- Needed: the upper half of a robot's shank, turned by the knee drive. Eight a year.
- Datum: middle of the knee axis; x along it, y backward, z up, leg straight.
- Drive: horn and idler faces 47 mm apart, each 28 mm across with M2.5 threads on a 22 mm circle, eight at 45 degrees, the first 22.5 degrees from vertical. Bosses up to 7.7 mm across stand out from both. The drive is already whole when this part goes on from below.
- Lower half of the shank: a flat face at z -31, y -27 to -2, with M2.5 threads at x ±15, y -22 and -7. A 2 mm spreader plate lies on this part's side of the joint.
- Motion: 0 to 130 degrees backward. The drive's rear side is 20.1 mm behind the axis.
- Loads: 5.2 N m peak; 60 N landing along the leg.

Gripping the drive on both sides keeps the landing load from tilting its horn, so this is a fork: 2 mm 5052-H32, laser-cut and folded into a U, 47.2 mm wide inside. The cheeks are nearly as tall as the gap between them, so a gooseneck punch makes the second bend.

Each cheek has an 8 mm slot open at the top, which slides over the boss. That removes two of the eight screw positions and leaves six.

The web sits 29 mm below the axis and stops 2 mm ahead of it. At 130 degrees its rear edge comes 23.5 mm behind the axis; with the spreader plate on it, 1.9 mm still remains to the drive. A web centred under the knee would hit.

Four 2.7 mm holes at x ±15 keep the screws near the cheeks, whose pull they take: 5.2 N m over the 15 mm between their rows is about 347 N. The idler turns freely, so the torque comes down the horn's cheek alone, and most of this pull falls on one screw, not on a pair. Over the 3.39 mm² of an M2.5 thread it makes about 102 MPa, half of what even the softest stainless screws bear (210 MPa).

The part in build123d (millimetres):

```python
"""Knee fork."""

import math
from typing import NamedTuple
from build123d import *

class Servo(NamedTuple):
    name: str
    width: float  # over the flanges
    nose: float  # from the axis to the near end
    thick: float
    flange: float  # from the middle to the flanges' faces
    row: float  # from the middle to each row of flange holes
    side_holes: tuple  # along the rows, from the axis toward the nose
    ear: float  # from the middle to each end hole
    tail: float  # from the axis to the end holes
    socket: float  # from the axis to the bus socket in each side wall
    face: float  # from the middle to the faces of horn and idler
    horn: float
    circle: float  # of the eight horn holes
    thread: float
    volts: float  # at which torque and speed are quoted
    torque: float  # holding, N m
    speed: float  # degrees a second

    @property
    def wall(self):
        return self.row - LUG

    @property
    def in_fork(self):
        return self.face + PLAY

    @property
    def in_seat(self):
        return self.flange + PLAY

    def side(self, *which):
        return [(x * self.row, self.side_holes[k]) for k in which for x in (-1, 1)]

    def ends(self):
        return [(x * self.ear, -self.tail) for x in (-1, 1)]


LARGE = Servo("Large", 40.2, 13, 41, 18.75, 17.3, (6, -16, -38), 11, 45.3, -19, 23.5, 28, 22, 2.5, 18, 6.3, 370)  # RX-64 case and horn
SHEET, BEND = 2, 2  # every bracket's thickness and inside radius
PLAY = 0.1
CLEAR = {2: 2.2, 2.5: 2.7, 3: 3.2}
LUG = 3
PILOT = 8  # hole or slot that takes a horn's boss
HORN_ANGLES = [22.5 + 45 * k for k in range(8)]
SLOTTED_ANGLES = HORN_ANGLES[1:-1]
KNEE_REACH = 29
LARGE_CHEEK = 15.5
SHANK_WEB = (-27, -2)
SHANK_BOLTS = [(x, y) for x in (-15, 15) for y in (-22, -7)]  # close to the cheeks, whose pull they take


def on_circle(servo, angles):
    return [(servo.circle / 2 * math.sin(math.radians(a)), servo.circle / 2 * math.cos(math.radians(a))) for a in angles]


def outline(*corners):
    """A polygon through corners (x, y) or (x, y, radius)."""
    with BuildSketch() as sketch:
        with BuildLine():
            Polyline(*[corner[:2] for corner in corners], close=True)
        make_face()
        for x, y, radius in (corner for corner in corners if len(corner) > 2):
            fillet(sketch.vertices().sort_by_distance((x, y, 0))[0], radius)
    return sketch.sketch


def holes(points, diameter):
    with BuildSketch() as sketch:
        with Locations(*points):
            Circle(diameter / 2)
    return sketch.sketch


def channel(inside, floor, top, middle=0):
    """The section of a folded U, whose web has its inner face at floor."""
    a, b, t = middle - inside / 2, middle + inside / 2, SHEET
    return outline((a - t, top), (a - t, floor - t, BEND + t), (b + t, floor - t, BEND + t), (b + t, top), (b, top), (b, floor, BEND), (a, floor, BEND), (a, top))


def cheek(radius, web, reach):
    """A fork from the side: a disc on the axis, whose tangents run down to the edges of the web."""
    root = BEND + 1 - reach
    touch = []
    for y, hand in zip(web, (-1, 1)):
        angle = math.atan2(root, y) + hand * math.acos(radius / math.hypot(y, root))
        touch.append((radius * math.cos(angle), radius * math.sin(angle)))
    with BuildSketch() as sketch:
        with BuildLine():
            Polyline(touch[0], (web[0], root), (web[0], -reach - SHEET), (web[1], -reach - SHEET), (web[1], root), touch[1])
            ThreePointArc(touch[1], (0, radius), touch[0])
        make_face()
    return sketch.sketch


def horn_slot(servo):
    """An open slot that slides over the horn's boss, and six screw holes."""
    with BuildSketch() as sketch:
        SlotCenterPoint((0, servo.horn / 2), (0, 0), PILOT)
        with Locations(*on_circle(servo, SLOTTED_ANGLES)):
            Circle(CLEAR[servo.thread] / 2)
    return sketch.sketch


THROUGH = dict(amount=200, both=True, mode=Mode.SUBTRACT)
TRIM = dict(amount=200, both=True, mode=Mode.INTERSECT)
servo = LARGE
radius = LARGE_CHEEK
web = SHANK_WEB
reach = KNEE_REACH
bolts = SHANK_BOLTS
bolt_hole = CLEAR[2.5]
cheek_windows = ()

with BuildPart() as piece:
    extrude(Plane.XZ * channel(2 * servo.in_fork, -reach, radius + 1), amount=30, both=True)
    extrude(Plane.YZ * cheek(radius, web, reach), **TRIM)
    extrude(Plane.YZ * horn_slot(servo), **THROUGH)
    extrude(holes(bolts, bolt_hole), **THROUGH)
    if cheek_windows:
        extrude(Plane.YZ * holes(cheek_windows, 14), **THROUGH)

result = piece.part
```
